- Job: carries the base beam of a two-axis gantry on a flat machine bed and lifts it, because a motor beside the beam hangs 2.5 mm below the beam's underside. At least 3 mm must stay free under the motor.
- Datum: the pad's centre; x across the beam, y along it.
- Beam: 80 mm wide, with two T-slots in its underside at x = ±15. Each slot holds a nut with an M5 thread at y = −11 and an M6 thread at y = +11.
- Bed: its M6 bolts come up from below at x = ±15, y = +11 and end in those nuts.
- The pad must stay on the beam when the gantry is lifted off, and must lie flat on the bed.
- Worst load: 125 N m of roll about the beam, if one pad takes it all.
- Dry indoor hall; 500 a year.

The motor needs 2.5 + 3 = 5.5 mm. Sheet of 6.35 mm covers that and leaves 3.85 mm free, with no face to machine. I take 5052 aluminium, laser-cut and tumbled.

The pad is 60 mm wide, inside the beam's 80. Under roll it bears on one side edge, with the bolts 15 and 45 mm away. Sharing by distance, the far bolt sees 125 × 0.045 / (0.045² + 0.015²) = 2.5 kN, which an M6 holds. A narrower pad would raise that.

Two M5 screws keep the pad on the beam. Their heads must not touch the bed, so those holes are countersunk from the bed's side to 11.4 mm, and an 11.2 mm head sits 0.1 mm under the face. The bed's bolts get plain 6.6 mm holes. A length of 50 mm leaves 14 mm from every hole's centre to the end.

CAD program (CadQuery, mm):

```python
"""Mounting pad. Its face on the bed is z = 0."""

import cadquery as cq

PAD_W, PAD_L, PAD_T, PAD_R = 60, 50, 6.35, 3
PAD_HOLE_Y = 11
FOOT_SLOT_X = 15
CLEAR = {3: 3.4, 4: 4.5, 5: 5.5, 6: 6.6, 8: 9}
SINK_D = {3: 6.9, 4: 9.2, 5: 11.4}
SIDES = (1, -1)
PAD_SCREWS, PAD_BOLTS = ([(s * FOOT_SLOT_X, y) for s in SIDES] for y in (-PAD_HOLE_Y, PAD_HOLE_Y))

pad = (
    cq.Workplane("XY")
    .box(PAD_W, PAD_L, PAD_T, centered=(True, True, False))
    .edges("|Z")
    .fillet(PAD_R)
    .faces(">Z")
    .workplane(origin=(0, 0, 0))
    .pushPoints(PAD_BOLTS)
    .hole(CLEAR[6])
)

# seen from below, y points the other way
pad = (
    pad.faces("<Z")
    .workplane(origin=(0, 0, 0))
    .pushPoints([(x, -y) for x, y in PAD_SCREWS])
    .cskHole(CLEAR[5], SINK_D[5], 90)
)

result = pad
```
